Function: carry one scrubbing roller of a pool robot and turn it from a pinion at the outer end.

All distances run along the axis from the robot's middle plane.
- Centre support: an 8.2 mm bore out to 8 mm, shared with the opposite roller's shaft, which stops 0.5 mm short of the middle.
- Plastic roller body: from 9 to 137 mm, moulded directly round this part; it must not slip.
- Pinion: its bore is 8 mm with one flat, 7 mm across, from 143.5 to 156 mm. A 3 mm web closes it, through which an M4 × 10 screw pulls it tight. The pinion's own journal runs in a bush centred at 153 mm.

Speed is 100 rpm. A jam puts 1.6 N m on the pinion. A robot full of water and set down on one row of rollers puts 100 N on the middle of each. Salted, chlorinated water, always wet.

Take the set-down load first. 100 N in the middle of a 149 mm span gives 100 × 149 / 4 = 3,725 N mm. An 8 mm round bar has a section modulus of 50 mm³, so the stress is 74 MPa, well inside what 316 stainless carries. The bar bends by about 0.2 mm, without counting the roller body's help. 316 also stands the salt.

Ground 8 mm bar already has the bearing surface, so the piece is cut to 155.5 mm, faced, chamfered by 0.5 mm and tapped.

One milled flat, 1 mm deep, does two jobs. It runs 40 mm in from the outer end: the first 12.5 mm drive the pinion, and some 21 mm lie inside the roller body, whose plastic flows against them and cannot turn.

The M4 thread is 9 mm deep in a 12 mm hole. The screw reaches 7 mm into it past the pinion's web.

The model, in build123d:

```python
"""Roller shaft. Its outer end, 156 mm from the robot's middle plane, lies at z = 0; it runs inward to z = -155.5."""

import math
from build123d import *

SHAFT_D, SHAFT_FLAT, SHAFT_END = 8, 7, 156  # the rollers' shafts
SHAFT_START, ROLLER_FLAT = 0.5, 40


def block(x0, x1, y0, y1, z0, z1):
    return Solid.make_box(abs(x1 - x0), abs(y1 - y0), abs(z1 - z0), Plane((min(x0, x1), min(y0, y1), min(z0, z1))))


def cone(at, z0, d0, z1, d1):
    plane = Plane((at[0], at[1], z0), x_dir=(1, 0, 0), z_dir=(0, 0, z1 - z0))
    return Solid.make_cylinder(d0 / 2, abs(z1 - z0), plane) if d0 == d1 else Solid.make_cone(d0 / 2, d1 / 2, abs(z1 - z0), plane)


def rod(at, d, z0, z1):
    return cone(at, z0, d, z1, d)


TAP_DRILL, TAP_DEPTH, DRILL_DEPTH = 3.3, 9, 12  # M4 in the shaft's outer end

length = SHAFT_END - SHAFT_START
with BuildPart() as shaft:
    Cylinder(SHAFT_D / 2, length, align=(Align.CENTER, Align.CENTER, Align.MAX))
    chamfer(shaft.edges().filter_by(GeomType.CIRCLE), 0.5)
    add(block(SHAFT_FLAT - SHAFT_D / 2, SHAFT_D, -SHAFT_D, SHAFT_D, -ROLLER_FLAT, 0), mode=Mode.SUBTRACT)
    add([rod((0, 0), 4, 0, -TAP_DEPTH), rod((0, 0), TAP_DRILL, 0, -DRILL_DEPTH), cone((0, 0), -DRILL_DEPTH, TAP_DRILL, -DRILL_DEPTH - TAP_DRILL / 2 / math.tan(math.radians(70)), 0)], mode=Mode.SUBTRACT)

result = shaft.part
```
